The rear wall of an indoor power unit has a 14 x 14 mm opening for a connector that most customers won't have. Please design what closes it.

From the opening's centre, the wall has M3 threads at 12.5 mm to the left and right. Seen from outside, air vents begin 19 mm to the right, the wall ends 19.5 mm to the left and 16 mm above, and an earthing washer comes up to 13.3 mm below. The wall is 1 mm steel, bare around the threads.

Mains wiring is inside, so the closure must stay on until someone takes a screwdriver to it, and it must be earthed through its fixings. It carries no load beyond handling. Cables are plugged in beside it, so nothing should snag. We build 3,000 units a year, one closure in each.

A flat plate does this job. I use 1 mm DC01 steel, punched, tumbled to take off the burrs, zinc plated and then powder coated, with bare zinc left in the countersinks so that the screws earth it.

At 34 x 20 mm it overlaps the opening by 10 mm at each end and 3 mm above and below, and it keeps clear of the vents and the earthing washer. The two holes are 25 mm apart, to match the wall's threads. They are countersunk at 90 degrees for small 5 mm heads, which lie flush, so no cable catches on them. A cone from 5 mm down to the 3.6 mm hole is 0.7 mm deep, which fits in 1 mm of sheet; each countersink keeps 2 mm of metal to the plate's end. The corners are rounded to 1 mm for the hands that work beside it.

The part in OpenSCAD (millimetres):

```openscad
// Blanking plate.

$fn = 96;

T = 1;
CORNER_R = 1;
CSK_HEAD = 5;
CSK_HOLE = 3.6;
BLANK_SIZE = [34, 20];
BLANK_PITCH = 25;

eps = 0.01;

// Through hole with a 90 degree countersink at the top face
module csk_hole() {
    csk_depth = (CSK_HEAD - CSK_HOLE) / 2;
    rotate_extrude()
        polygon([
            [0, -eps],
            [CSK_HOLE / 2, -eps],
            [CSK_HOLE / 2, T - csk_depth],
            [CSK_HEAD / 2 + eps, T + eps],
            [0, T + eps]
        ]);
}

difference() {
    linear_extrude(T)
        offset(r = CORNER_R)
            square(BLANK_SIZE - 2 * [CORNER_R, CORNER_R], center = true);

    for (x = [-BLANK_PITCH / 2, BLANK_PITCH / 2])
        translate([x, 0, 0])
            csk_hole();
}
```
